A coloured ring on the outside of a mower's rear wheel, which also keeps the tyre's edge from working off the rim. Sizes in mm from the wheel's middle plane, outward, and radii from its axis.
- Rim: flat web at 10; drum round it, 85 inside radius, ends at 20; five bosses at 66 radius for 4.2 thread-forming screws
- Tyre: a rubber lip, 4 thick, moulded from radius 83 to 88; stretched 2% onto the rim, it lies on the drum's end from about 85 to 89.8, where the sidewall starts
- Centre cap: 77.8 radius, its foot at 12.5; five clips, 8 wide, pass inward at 69 radius, each 28.8° from a boss
- Knocks from kerbs and branches, sunlight, hose water
- Two per mower, 40,000 a year

The ring has two jobs at two depths: it is fixed at the web, 10 mm out, and holds rubber at the drum's end, 20 mm out. Its section is therefore a stepped channel. A flat flange takes the screws, a wall climbs inside the drum, and a rounded crown at 31 mm turns back down over the tyre's lip.

That returning edge stops at 23.6 mm. The lip is 4 mm thick on a face at 20 mm, so it is squeezed by 0.4 mm all round. The crown's outside radius is 87.5 mm, 2.3 mm inside the sidewall of the stretched tyre.

All walls are about 2.5 mm, which avoids sink marks on a visible face. The section is open on one side, so a two-plate mould makes it. ASA keeps a bright colour outdoors without paint.

The 2.5 mm flange is also the seat for the cap's foot. Five slots, wider than the clips, let them through to the rim.

The model, in CadQuery:

```python
"""Wheel ring."""

import math
import cadquery as cq

CASE_WALL = 3.5
TRIM_WALL = 2.5
CLEAR = 4.6
RIM_ENDS = (-24, 20)
WEB_AT = 6.5
RIM_RIBS = 25
RING_R, RING_IN, RING_TOP, RING_SCREW_R = 87.5, 79, 31, 66
CAP_CLIPS = 5
CLIP_R = 69
CLIP_W = 8


def polar(radius, angle):
    return radius * math.cos(math.radians(angle)), radius * math.sin(math.radians(angle))


WEB_TOP = WEB_AT + CASE_WALL
CLIP_ANGLES = [90 + 360 / CAP_CLIPS * k for k in range(CAP_CLIPS)]
RING_SCREWS = [polar(RING_SCREW_R, a + 720 / RIM_RIBS) for a in CLIP_ANGLES]
CLIP_SLOT = (4 + 2 * 0.9, CLIP_W + 1 + 2 * 0.9)
RING_FLANGE = WEB_TOP + TRIM_WALL

bead = RIM_ENDS[1] + 3.6  # squeezes the tyre's lip against the rim
ring = (
    cq.Workplane("XZ")
    .polyline([
        (59, WEB_TOP),
        (RING_IN + 1.9, WEB_TOP),
        (RING_IN + 2.4, RING_TOP - TRIM_WALL),
        (RING_R - 2.5, RING_TOP - TRIM_WALL),
        (RING_R - 2.3, bead),
        (RING_R, bead),
        (RING_R - 0.3, RING_TOP),
        (RING_IN, RING_TOP),
        (RING_IN - 0.6, RING_FLANGE),
        (59, RING_FLANGE),
    ])
    .close()
    .revolve(360, (0, 0), (0, 1))
)
ring = ring.faces(">Z").edges(cq.selectors.RadiusNthSelector(-1)).fillet(1.5)
ring = ring.faces(">Z").edges(cq.selectors.RadiusNthSelector(0)).fillet(1)

flange = cq.Workplane("XY", origin=(0, 0, WEB_TOP))
screw_holes = flange.pushPoints(RING_SCREWS).circle(CLEAR / 2).extrude(TRIM_WALL)
clip_slots = (
    flange.polarArray(CLIP_R + 1.9, CLIP_ANGLES[0], 360, CAP_CLIPS)
    .rect(*CLIP_SLOT)
    .extrude(TRIM_WALL)
)

result = ring.cut(screw_holes).cut(clip_slots)
```
